Gripper fingers of bare aluminium would let smooth objects slip. This part gives a finger its gripping surface. The finger's tip is a flat bar 6 mm wide and 3.04 mm thick, with 2.5 mm corner radii at its end, and its last 23 mm are free to be covered. Two fingers close parallel to each other, and their gripping faces must meet when the bars are 3.4 mm apart. The drive can push each finger 1.3 mm further, to pinch a card. Each finger normally presses with 14 N, and twice that at stall; the heaviest object weighs 100 g. Objects may have sharp edges, pupils handle the gripper daily, and it stays indoors. Production takes 1,200 a year.

Friction and some give are wanted, which means rubber, and it must not peel off in pupils' hands. NBR is pressed directly round the finger's tip and bonded to it, so the pad wraps the bar on all sides and needs no fastening.

The faces must meet with the bars still 3.4 mm apart, so each has 1.7 mm of rubber. The same wall goes all round, which makes the pad 9.4 mm wide and 6.4 mm thick. It covers the last 23 mm of the bar and reaches 1.7 mm past its end.

A 100 g object weighs 1 N and needs about 1 N from each pad at a friction of 0.5, so 14 N leaves plenty for knocks. Spread over the flat part of the face, about 20 × 3 mm, it is 0.2 MPa.

The finger lies in the mould's parting plane. Edges are rounded by 1.7 mm and the end corners by 4 mm, so there is no thin lip to tear.

The model, in CadQuery:

```python
"""Finger pad. Rubber, moulded over the finger's tip."""

import math
import cadquery as cq

THICK = 3.04
MODULE = 1.5
TEETH = 18
CRANK_L = 30
CRANK_Y = MODULE * TEETH / 2
CRANK_TOUCH = 5
FINGER_L = 52
FINGER_TIP_W = 6
PAD_START = 29
PAD_WALL = 1.7
FINGER_FACE = -CRANK_Y - CRANK_L * math.sin(math.radians(CRANK_TOUCH))

inner, outer, end = FINGER_FACE, FINGER_FACE + FINGER_TIP_W + 2 * PAD_WALL, FINGER_L + PAD_WALL
start = (PAD_START, (inner + outer) / 2, 0)

finger_tip = (
    cq.Workplane("XY", origin=start)
    .box(FINGER_L - PAD_START, FINGER_TIP_W, THICK, centered=(False, True, True))
    .edges("|Z and >X")
    .fillet(2.5)
)

pad = (
    cq.Workplane("XY", origin=start)
    .box(end - PAD_START, outer - inner, THICK + 2 * PAD_WALL, centered=(False, True, True))
    .edges("|Z and >X")
    .fillet(4)
    .faces("|Z")
    .edges("not <X")
    .fillet(PAD_WALL)
    .cut(finger_tip)
)

result = pad
```
